- Carries one suction pad of a glass lifter and accepts a plug-in extension arm.
- Datum: the frame's centre; lengths run outward.
- Frame: two plates hold the socket front and rear; the larger ends at 163.5 mm. Screw heads reach 74 mm. The next socket, of like width, lies 33 degrees away.
- Pad: its 17.8 mm stem crosses the socket at 375.8 mm, square to the glass, and slides 10 mm. A peg 15 mm across corners stands 40.8 mm further in and must stop the pad from turning.
- Arm: 40 mm square, with a 12 mm cross pin; needs 140 mm of engagement. Its pad is at 1,100 mm.
- Load: 1.47 kN at each of the two pads, across the socket; double in the proof test, without permanent set.
- 240 a year; rain showers.

A 40 mm arm calls for a square tube. The stocked 50.8 mm size with a 4.76 mm wall has a bore of 41.3 mm, which lets the arm slide in with little rattle once the seam's inner bead is gone. That bead can stand higher than the 1.3 mm of play, so the tube must be ordered with it removed, and a 40 mm arm tried in it before it is cut. S355 suits both the welding and the load.

The tube starts at 90 mm, because two tubes 33 degrees apart would meet at about 86 mm. It ends at 545 mm, which gives the arm 160 mm beyond the stem.

All holes go through both walls. The stem's is 18 mm, so both walls guide it. A second 18 mm hole at 335 mm takes the peg. A 12.5 mm hole, 20 mm from the mouth, takes the arm's pin.

The sections at the peg's hole and at the frame's edge work hardest, each at about 150 MPa. At the hole both pads bend the tube with 1.19 kN m. The proof load brings 300 MPa, still under the yield of 355 MPa.

The part in build123d (millimetres):

```python
"""Diagonal socket. Carries a pad, and takes a 40 mm extension arm with its pin; z counts outward from the frame's centre."""

from math import hypot
from build123d import *

TUBE, TUBE_WALL, TUBE_CORNER = 50.8, 4.76, 7
SOCKET_START = 90
DIAGONAL_END = 545
PAD_X, PAD_Z = 315, 205
PAD_R = hypot(PAD_X, PAD_Z)
SPARE_HOLE_R, ARM_PIN, ARM_PIN_EDGE = 335, 12.5, 20
STEM_GUIDE = 18
Z = Vector(0, 0, 1)
CUT = Mode.SUBTRACT
ON_FACE = (Align.CENTER, Align.CENTER, Align.MIN)


def at(point, z_dir=Z, x_dir=None):
    return Location(Plane(origin=point, x_dir=x_dir, z_dir=z_dir))


def outline(*corners):
    """A polygon; a third number rounds that corner."""
    with BuildSketch() as sketch:
        Polygon(*[corner[:2] for corner in corners], align=None)
        for x, y, radius in (corner for corner in corners if len(corner) == 3):
            fillet(sketch.vertices().sort_by_distance((x, y, 0))[0], radius)
    return sketch.sketch


def rectangle(wide, high, radius=0, centre=(0, 0)):
    rounding = (radius,) if radius else ()
    return outline(*[(centre[0] + u * wide / 2, centre[1] + v * high / 2, *rounding) for u, v in ((-1, -1), (1, -1), (1, 1), (-1, 1))])


def prism(sketch, start, end, plane=Plane.XY, mode=Mode.ADD):
    extrude(plane.offset(start) * sketch, amount=end - start, dir=plane.z_dir, mode=mode)


def rod(diameter, start, end, mode=Mode.ADD):
    way = Vector(end) - Vector(start)
    with Locations(at(start, way)):
        Cylinder(diameter / 2, way.length, align=ON_FACE, mode=mode)


def box_tube(start, end, wide=TUBE, high=TUBE):
    prism(rectangle(wide, high, TUBE_CORNER), start, end)
    prism(rectangle(wide - 2 * TUBE_WALL, high - 2 * TUBE_WALL, TUBE_CORNER - TUBE_WALL), start, end, mode=CUT)


with BuildPart() as part:
    box_tube(SOCKET_START, DIAGONAL_END)
    for diameter, z in ((STEM_GUIDE, PAD_R), (STEM_GUIDE, SPARE_HOLE_R), (ARM_PIN, DIAGONAL_END - ARM_PIN_EDGE)):
        rod(diameter, (-TUBE, 0, z), (TUBE, 0, z), CUT)

result = part.part
```
